Behind a floor robot's left drive wheel there is an open gap between the end of the rear mop and the side of the body. Close it against shoes and cables, and carry the sensor that looks for stair edges there.

Distances run outward from the left side plate's outer face, rearward from the axle, and up from the floor.

- Plate: two M5 threads, 120 and 138 rearward, 98 up.
- The tyre has a radius of 150 and lies 30 to 78 outward. The mop ends at 60. The body's side is at 102 where it is widest, ahead of the wheel; above the guard its lower edge is at about 75, and higher up it reaches 86.
- Sensor: centred 51 outward and 98 up, on a rear-facing surface about 168 rearward. It leans 20° so as to look outward past the mop. Two M3 threads, 24 apart.
- Leave 15 to 25 over the floor.
- Load: 300 N forward at the foot, when the robot is pushed back against a kerb.
- Wet floors; 3,000 a year.

The kerb load decides the thickness. At the bend it gives 300 N × 72 mm = 22 N m of bending, and 300 N × 80 mm = 24 N m of twist, in an arm 26 mm high. With 8 mm steel the combined stress is about 120 N/mm². With 5 mm it would be near 300, past the yield of S235.

One laser-cut blank with a single bend makes the whole guard. The flange lies on the side plate and takes both M5 screws. The arm reaches out behind the tyre, and a post 25 mm wide hangs from its end, 76 to 101 mm outward, down to 18 mm over the floor. That covers 25 of the 42 mm between the mop's end and the body's widest line. A slot of 16 mm stays open beside the mop, and the post stands about 15 mm out past the cover above it. The slot lies straight behind the tyre and lets a cable through, so the gap is not closed against cables as drawn. The post must be widened inward from 76 to 65 mm outward, which makes it 36 mm wide and leaves 5 mm beside the mop.

The sensor sits on the arm's rear face. Its two 3.4 mm holes are set on a 20° slant, so the lean comes from the holes and needs no second bend. Outer corners are rounded by 4 mm, and the piece is tumbled before powder coating.

CAD program (CadQuery, mm):

```python
"""Left wheel guard.

x points to the robot's right from its middle, y forward from the axle, z up from the floor; the left side plate's outer face is at x = -215.
"""

import math
import cadquery as cq

SIDES = (1, -1)


def polar(r, degrees):
    return r * math.cos(math.radians(degrees)), r * math.sin(math.radians(degrees))


PLATE = 5
FRAME_X = 210
FRAME_OUT = FRAME_X + PLATE
LEAN = 20
DROP_SCREW_X = 12
THICK = 8
GUARD_Y, GUARD_X, GUARD_SCREWS = -160, 316, [(-138, 98), (-120, 98)]
REAR_DROP_AT = (266, 98)  # it looks past the end of the mop


def shifted(places, at):
    return [(x + at[0], y + at[1]) for x, y in places]


def make_right_wheel_guard():
    """The post behind the wheel; it carries the drop sensor."""
    start = FRAME_OUT + 2 * THICK
    post = (
        cq.Workplane("XZ", origin=(0, GUARD_Y, 0))
        .polyline([(start, 85), (GUARD_X - 25, 85), (GUARD_X - 25, 18), (GUARD_X, 18), (GUARD_X, 111), (start, 111)])
        .close()
        .extrude(THICK)
        .edges("|Y")
        .filter(lambda e: e.Center().x > start + 1)
        .fillet(4)
    )
    sensor_holes = (
        cq.Workplane("XZ", origin=(0, GUARD_Y, 0))
        .pushPoints(shifted([polar(s * DROP_SCREW_X, LEAN) for s in SIDES], REAR_DROP_AT))
        .circle(3.4 / 2)
        .extrude(THICK)
    )

    # A bend of inside radius THICK and its straight leg along the side plate
    bend_y = GUARD_Y + THICK
    leg_end = bend_y + 42
    inner_mid, outer_mid = (shifted([polar(r, 225)], (start, bend_y))[0] for r in (THICK, 2 * THICK))
    flange = (
        cq.Workplane("XY", origin=(0, 0, 85))
        .moveTo(start, GUARD_Y)
        .threePointArc(inner_mid, (start - THICK, bend_y))
        .lineTo(start - THICK, leg_end)
        .lineTo(FRAME_OUT, leg_end)
        .lineTo(FRAME_OUT, bend_y)
        .threePointArc(outer_mid, (start, GUARD_Y - THICK))
        .close()
        .extrude(26)
    )
    frame_holes = (
        cq.Workplane("YZ", origin=(FRAME_OUT, 0, 0))
        .pushPoints(GUARD_SCREWS)
        .circle(5.5 / 2)
        .extrude(THICK)
    )
    return post.union(flange).cut(sensor_holes).cut(frame_holes)


guard = make_right_wheel_guard().mirror("YZ")

result = guard
```
